- Covers the lithium cell in the back of a handheld instrument and is opened only to change it.
- Datum: centre of its pocket in the housing, on the pocket's floor; y toward the top, z outward.
- Pocket: 33.3 × 49.5 mm, corners of 5 mm radius. The housing's curved surface lies about 3.1 mm above the floor on the centre line and 1.5 mm at the long edges.
- A fixed finger hook lies on that surface and overhangs the pocket's lower end as far as y −23.1.
- One 2.2 mm tapping screw, head 4.2 mm across and 1.8 mm high, enters the housing at (0, 21.4).
- The cell, 30 × 37 mm, rests on the door's inner face, pressed lightly by foam.
- Wiped with 70% ethanol; must not snag the palm.
- 5,000 a year.

The overhanging hook can hold one end, so a single screw is enough. The lower end becomes a tongue, set 0.25 mm below the housing's surface, that laps about 1 mm under the hook. Its end is bevelled by 10° so the door can swing in and out.

The door is 33 × 49.2 mm, which leaves 0.15 mm all round. Its outside continues the housing's curve, so the palm feels no step, and its inside is flat for the cell. That makes it about 3 mm thick in the middle and 1.5 mm at the long edges.

The screw's head sits in a 4.6 mm well on a 1 mm floor, about level with the surface. A 12 mm nail notch just below it lifts the door.

It is moulded in PC-ABS in a plain two-plate tool, since well, notch and edges all open outward.

The part in CadQuery (millimetres):

```python
"""Battery door, drawn in its place on the housing: the centre of the pocket's floor
lies at (0, 59.6, -20.6), y runs toward the top and z inward, so the outside faces -z."""

from math import cos, degrees, pi, radians, sin
import cadquery as cq

DRAFT = 0.6
CLEAR_D = 2.4
WELL_D = 4.6
LEAN = 45
SEAM, BEND_END, BEND_R, SEAM_LEAN = -8, 9, 40, 0.05
SHELL_ROWS = [  # place along the seam, half width, (depth, fullness) in front and behind
    (-112, 12.4, (17.4, 2.2), (15.6, 2.2)),
    (-98, 13, (18, 2.2), (16.9, 2.2)),
    (-84, 13.7, (18.5, 2.2), (18.2, 2.2)),
    (-70, 14.4, (19.1, 2.2), (19.1, 2.3)),
    (-58, 14.9, (19.6, 2.2), (19.5, 2.3)),
    (-48, 15.3, (20.1, 2.3), (19.7, 2.3)),
    (-40, 15.6, (20.5, 2.4), (19.7, 2.3)),
    (-33, 15.8, (20.3, 2.5), (19.6, 2.3)),
    (-27, 16, (17.8, 2.7), (19.4, 2.4)),
    (-21, 16.2, (14.2, 3.1), (19.1, 2.5)),
    (-14, 16.7, (11, 3.6), (18.8, 2.6)),
    (-7, 17.9, (9, 4), (18.6, 2.8)),
    (1, 19.8, (8, 4.4), (18.5, 3)),
    (9, 21.4, (7.8, 4.8), (18.4, 3.3)),
    (19, 22.2, (8, 5), (17.8, 3.6)),
    (30, 22.5, (8, 5), (16.8, 3.9)),
    (43, 22.5, (8, 5), (16, 4)),
    (56, 22.5, (8, 5), (15.7, 4)),
    (68, 22.5, (8, 5), (15.6, 4)),
    (76, 22.5, (8, 5), (15.5, 4))]
TOP_L = 12.4
TOP_ROWS = [  # shares of length, width and depth
    (0.22, 1, 1), (0.43, 0.99, 0.985), (0.6, 0.935, 0.95), (0.72, 0.83, 0.89), (0.81, 0.7, 0.81),
    (0.88, 0.56, 0.71), (0.93, 0.43, 0.6), (0.965, 0.31, 0.48), (0.985, 0.21, 0.36)]
HOOK_END = 36.5
DOOR_SCREW = (0, 81)
DOOR_SEAT = -20.6
DOOR_FLOOR = 1
DOOR_Y = 59.6
DOOR_SIZE = (33, 49.2)
DOOR_FOOT = DOOR_Y - DOOR_SIZE[1] / 2


def pad(width, length, start, end, corner, draft=DRAFT):
    """A rectangular block or pocket along Z that narrows from start toward end."""
    outline = cq.Sketch().rect(width, length).vertices().fillet(corner)
    return cq.Workplane("XY", origin=(0, 0, start)).placeSketch(outline).extrude(end - start, taper=draft)


def station(u):
    """The frame of the section at u along the seam, which runs up the grip, round the bend and up the display."""
    turn = min(max((BEND_END - u) / BEND_R, 0), radians(LEAN))
    return (cq.Location((0, BEND_END, SEAM - BEND_R))
            * cq.Location((0, 0, 0), (1, 0, 0), degrees(turn))
            * cq.Location((0, u - BEND_END + BEND_R * turn, BEND_R)))


def section(u, half, depth, fullness):
    """Half a superellipse that leans in from the seam and begins 1 beyond it."""
    points = []
    for angle in (pi * k / 16 for k in range(17)):
        reach = (abs(cos(angle)) ** fullness + abs(sin(angle)) ** fullness) ** (-1 / fullness)
        rise = (depth + 1) * reach * sin(angle) - 1
        points.append(cq.Vector((half - SEAM_LEAN * rise) * reach * cos(angle), 0, -rise))
    curve = cq.Edge.makeSpline(points, parameters=list(range(17)))
    return cq.Wire.assembleEdges([curve, cq.Edge.makeLine(points[-1], points[0])]).moved(station(u))


def skin():
    """The body of the rear half of the handle."""
    rows = [(u, half, depth, fullness) for u, half, _, (depth, fullness) in SHELL_ROWS]
    u, half, depth, fullness = rows[-1]
    rows += [(u + TOP_L * a, half * b, depth * c, fullness) for a, b, c in TOP_ROWS]
    return cq.Solid.makeLoft([section(*row) for row in rows])


rear = skin()

# its foot is a bevelled tongue that swings under the finger hook
relief = (
    cq.Workplane("XY", origin=(0, DOOR_FOOT, DOOR_SEAT))
    .rect(40, 2 * (HOOK_END - DOOR_FOOT) + 1)
    .extrude(-30 - DOOR_SEAT)
    .cut(cq.Workplane(obj=rear.moved(cq.Location((0, 0, 0.25)))))
)
bevel = (
    cq.Workplane("XY", origin=(0, DOOR_FOOT, DOOR_SEAT - 1))
    .transformed(rotate=(-80, 0, 0))
    .rect(40, 40)
    .extrude(-10)
)

screw_x, screw_y = DOOR_SCREW
clearance = cq.Workplane("XY", origin=(screw_x, screw_y, -20)).circle(CLEAR_D / 2).extrude(-10)
well_top = DOOR_SEAT - DOOR_FLOOR
well = cq.Workplane("XY", origin=(screw_x, screw_y, well_top)).circle(WELL_D / 2).extrude(-30 - well_top)

# nail notch
notch = pad(12, 1.6, DOOR_SEAT - 1.6, -30, 0.7, -DRAFT).translate((screw_x, screw_y - 5, 0))

door = (
    pad(*DOOR_SIZE, DOOR_SEAT, -30, 5)
    .translate((0, DOOR_Y, 0))
    .intersect(cq.Workplane(obj=rear))
    .cut(relief)
    .cut(bevel)
    .cut(clearance)
    .cut(well)
    .cut(notch)
)

result = door
```
